- Inside a robot's base, cables come from the plugs at the back and rise into the turning arm. This part holds the clamp that stops their twist and pull from reaching the plugs.
- Datum: the turning axis and the base's mounting face; X forward, Z up.
- It hangs from two cast pads that face down at z 148, each with an M8 thread, at x -112 and y ±44.
- The clamp is a bought frame, 152 wide, 48 high and 18 thick, standing upright across the cables with its middle at z 62 and its front face at x -144. Four M5 screws on 128 x 28 mm hold it.
- The cables, 12 to 28 mm thick, pass through the frame between y -44 and +47.
- A hard tug: 300 N along X.
- Dry and closed in. 400 a year.

A flat foot under the pads and an upright face for the clamp make an angle, so one bend in 4 mm S235 does it. The foot has two 9 mm holes, and the flange hangs from its rear edge.

The flange is as wide as the frame, 152 mm. Behind the frame it is cut away to two legs, 24 mm wide, with a 104 mm gap for the cables. The gap's inner corners are rounded 8 mm, so no crack starts there. 

The tug bends the legs over 24 mm: 300 x 24 / 128 = 56 MPa. At the bend, over about 80 mm and the full width, it is nearly the same, and both are far below the steel's yield of 235.

The M5 threads are cut straight into the sheet, five turns deep, since nuts behind the legs would be out of reach. Powder coat keeps rust off.

CAD program (OpenSCAD, mm):

```openscad
// Trunk bracket.

$fn = 96;
eps = 0.5;

TRUNK_PAD_Z = 148;
TRUNK_Z = 62;

t = 4;
r = 4;                      // inside of the bend
x0 = -136;                  // the panel, from the bend to its free edge
x1 = -96;
width = 152;
flange = 102;               // below the bend
notch = [104, 48];
notch_r = 8;
foot_d = 9;                 // M8 clearance
frame_d = 5;                // M5 thread

bend_z = TRUNK_PAD_Z - t - r;
face_x = x0 - r - t;
end_z = bend_z - flange;

// The area under a bend of radius r, out to the free edges of panel and flange.
module under_bend(r, over = 0) {
    hull() {
        translate([x0, bend_z]) circle(r);
        polygon([
            [x0 - r, end_z - over],
            [x1 + over, end_z - over],
            [x1 + over, bend_z + r]
        ]);
    }
}

// A panel with a square flange on its edge.
module folded() {
    rotate([90, 0, 0])
        linear_extrude(width, center = true)
            difference() {
                under_bend(r + t);
                under_bend(r, eps);
            }
}

// The gap between the flange's two legs, with rounded upper corners.
module leg_gap() {
    translate([face_x - eps, 0, end_z])
        rotate([90, 0, 90])
            linear_extrude(t + 2 * eps)
                hull() {
                    for (side = [-1, 1])
                        translate([side * (notch[0] / 2 - notch_r), notch[1] - notch_r])
                            circle(notch_r);
                    translate([-notch[0] / 2, -eps])
                        square([notch[0], eps]);
                }
}

module foot_holes() {
    for (y = [-44, 44])
        translate([-112, y, TRUNK_PAD_Z - t - eps])
            cylinder(h = t + 2 * eps, d = foot_d);
}

module frame_holes() {
    for (y = [-64, 64], z = [-14, 14])
        translate([face_x - eps, y, TRUNK_Z + z])
            rotate([0, 90, 0])
                cylinder(h = t + 2 * eps, d = frame_d);
}

difference() {
    folded();
    leg_gap();
    foot_holes();
    frame_holes();
}
```
